A lid on the sloping front deck of an outdoor carrier has to keep out rain and hose splash, to IP54. This is the seal under it.

The lid is 360 x 672, with 5 mm corners, in 2.5 mm steel. It covers an opening of 300 x 612 with 10 mm corners, on the same centre. Twenty M5 screws go round it, 15 in from the lid's edge, evenly spaced: five along each short side and seven along each long one, corners counted in both. They enter rivet nuts whose heads are 10 across and stand 1 mm proud of the deck. The lid comes to rest on those heads.

The seal stays on the lid when it is lifted off, which happens often. It sees sun, mud and frost. We need 60 a year, plus spares.

The lid stops on the rivet heads, so the gap is always 1 mm, however hard the screws are tightened. I choose closed-cell EPDM foam 1.5 thick, which stands sun and frost. It is squeezed by a third, enough to follow a thin lid between screws without bowing it, and it doesn't soak up water.

Nothing in the frame's shape holds it to the lid. I therefore order the foam with a self-adhesive backing on one face, which is stuck to the lid's clean, degreased underside. The face toward the deck stays free of glue, so the seal lifts off with the lid.

The frame fills the whole overlap between lid and opening, 30 wide all round, with the lid's outer corners and the opening's inner ones.

The heads must touch the lid, not the foam, so each of the twenty holes is 11, half a millimetre clear of the head all round. That leaves 9.5 of foam on either side of every hole, and the inner strip runs unbroken round the opening.

It is cut by laser in one piece, from foam without chloroprene, which would give off acid fumes. At this number a cutting die isn't worth its price, and a single piece has no joints to leak. The backing is already on the sheet when it is cut, and its liner stays on until the seal is stuck to the lid.

The part in build123d (millimetres):

```python
"""Bow hatch gasket."""

from build123d import *

RIVET_NUTS = {4: (6, 6.9, 0.5, 3.7, 8.2, 14), 5: (7, 10, 1, 5.3, 10.8, 16), 6: (9, 9.9, 0.6, 4.9, 11.4, 17)}
HATCH_W = 672
GASKET_T = 1.5  # closed-cell EPDM foam without chloroprene; its upper face is self-adhesive and goes to the lid
BOW_HATCH_L = 360
HATCH_EDGE, HATCH_LAP, HATCH_SCREWS = 15, 30, (5, 7)


def hatch_screws(length):
    """Round a hatch's edge, from its middle."""
    nx, ny = HATCH_SCREWS
    return [((length - 2 * HATCH_EDGE) * (i / (nx - 1) - 0.5), (HATCH_W - 2 * HATCH_EDGE) * (j / (ny - 1) - 0.5))
            for i in range(nx) for j in range(ny) if i in (0, nx - 1) or j in (0, ny - 1)]


length = BOW_HATCH_L

with BuildPart() as seal:
    with BuildSketch():
        RectangleRounded(length, HATCH_W, 5)
        RectangleRounded(length - 2 * HATCH_LAP, HATCH_W - 2 * HATCH_LAP, 10, mode=Mode.SUBTRACT)
        with Locations(hatch_screws(length)):
            Circle(RIVET_NUTS[5][1] / 2 + 0.5, mode=Mode.SUBTRACT)
    extrude(amount=GASKET_T)

result = seal.part
```
